- A coloured field that groups four controls on a machine's sloping operator panel, below a touch screen.
- Controls: an emergency stop with a 60 mm collar at the left, then three push buttons with 29 mm collars. All fit 22.5 mm holes and have ring nuts behind the panel.
- Their row lies 75 mm below the screen's edge, at 41 and 123 mm either side of the panel's centre line.
- The panel is 2 mm steel, flat, 416 mm wide, and ends 112 mm below the screen's edge with 25 mm corners.
- Leave room for labels above the buttons.
- Operators' hands brush over it all day.
- 200 a year.

The panel carries the forces, so this piece only has to stay flat and hold its colour. One millimetre of 5052 aluminium, laser cut and painted blue, is enough, and it won't rust where fingers wear the edge. A printed film would be cheaper, but lifts at its corners.

It needs no fixings: the four controls clamp it to the panel with their own nuts. The holes are 22.5 mm, like the panel's.

At 350 x 86 mm it begins 23 mm under the screen and ends 3 mm above the panel's lower edge, which keeps the whole 60 mm collar on the blue. The row of holes sits 9 mm below the strip's middle, so about 37 mm stay free above the buttons for labels. Corners have a 10 mm radius, and the upper rim is broken 0.3 mm for the hands.

The model, in CadQuery:

```python
"""Button strip."""

import cadquery as cq

EDGE_BREAK = 0.3  # on the cut edges of sheet and tube that a hand meets
STRIP, STRIP_DOWN, STRIP_CONTROLS, CONTROL_DOWN = (350, 86), 384, (-123, -41, 41, 123), 393
FACE_PLATE = 1
CONTROL_HOLE = 22.5  # IEC 60947-5-1


def make_button_strip(edge=EDGE_BREAK):
    """Its back is z = 0 and its middle the origin; y points up the slope.
    STRIP_DOWN and CONTROL_DOWN run down the slope from the panel's upper bend; the screen's lower edge lies at 318."""
    return (
        cq.Workplane("XY")
        .box(*STRIP, FACE_PLATE, centered=(True, True, False))
        .edges("|Z")
        .fillet(10)
        .faces(">Z")
        .edges()
        .chamfer(edge)
        .faces(">Z")
        .workplane(origin=(0, 0, 0))
        .pushPoints([(x, STRIP_DOWN - CONTROL_DOWN) for x in STRIP_CONTROLS])
        .hole(CONTROL_HOLE)
    )


result = make_button_strip()
```
